Two 32012 X tapered roller bearings carry the elbow of a palletizing robot, and we need the part that keeps their inner rings apart, with the rings' inward faces nominally 50 mm either side of the joint's mid-plane. An M20 tie rod along the axis clamps the joint with about 60 kN; from each side a journal reaches in with a 49.96 mm spigot, from 51 mm to 2 mm off the mid-plane, which the part must keep in line, and each inner ring offers a flat face from 61 to about 67 mm in diameter, with the cage beyond it. The distance between the outer rings' seats varies from arm to arm and the preload must still come out right, while a rough cast bore of 84 mm turns round the part in grease; 600 are needed a year.

The part is a plain sleeve in compression, nominally 100 mm long. Its length sets the preload, so it is turned from hollow bar, parted off, and its second end is faced to the length that its own arm asks.

The bore is 50 mm, which leaves 0.04 mm on the journals' spigots and keeps both in line; 1 mm chamfers lead them in. The outside is 80 mm, 2 mm clear all round inside the turning cast bore.

A full 80 mm end would touch the bearings' cages, so each end is turned down to 66 mm over a length of 5 mm. A 4 mm chamfer is not enough: it leaves a face of 72 mm, still 5 mm larger in diameter than the rings offer, which can rub on the cages. The clamp force presses on a ring from 61 to 66 mm: 60,000 N / 500 mm² = 120 MPa. S355 carries that easily, and no hardening is needed because nothing slides on the sleeve.

The model, in build123d:

```python
"""Distance sleeve. The tie rod clamps both journals and both cones on it; its length is matched to give the elbow's bearings their preload."""

from build123d import *

JOURNAL_IN = 50
JOURNAL_SPIGOT = (50, 2)
SLEEVE_END = (66, 5)  # diameter and length: keeps each end off its bearing's cage


def half_section(profile):
    """The sketch of a round piece from points (diameter, z); a third number chamfers that corner."""
    points, corners = [Vector(p[0] / 2, 0, p[1]) for p in profile], []
    for k, p in enumerate(points):
        near = (points[k - 1], points[(k + 1) % len(points)])
        corners += [p + (q - p).normalized() * profile[k][2] for q in near] if len(profile[k]) > 2 else [p]
    return Face(Wire.make_polygon(corners))


bore, half = JOURNAL_SPIGOT[0], JOURNAL_IN
end, shoulder = SLEEVE_END[0], half - SLEEVE_END[1]
with BuildPart() as sleeve:
    revolve(half_section([(bore, -half, 1), (end, -half), (end, -shoulder), (80, -shoulder), (80, shoulder), (end, shoulder), (end, half), (bore, half, 1)]), Axis.Z)

result = sleeve.part
```
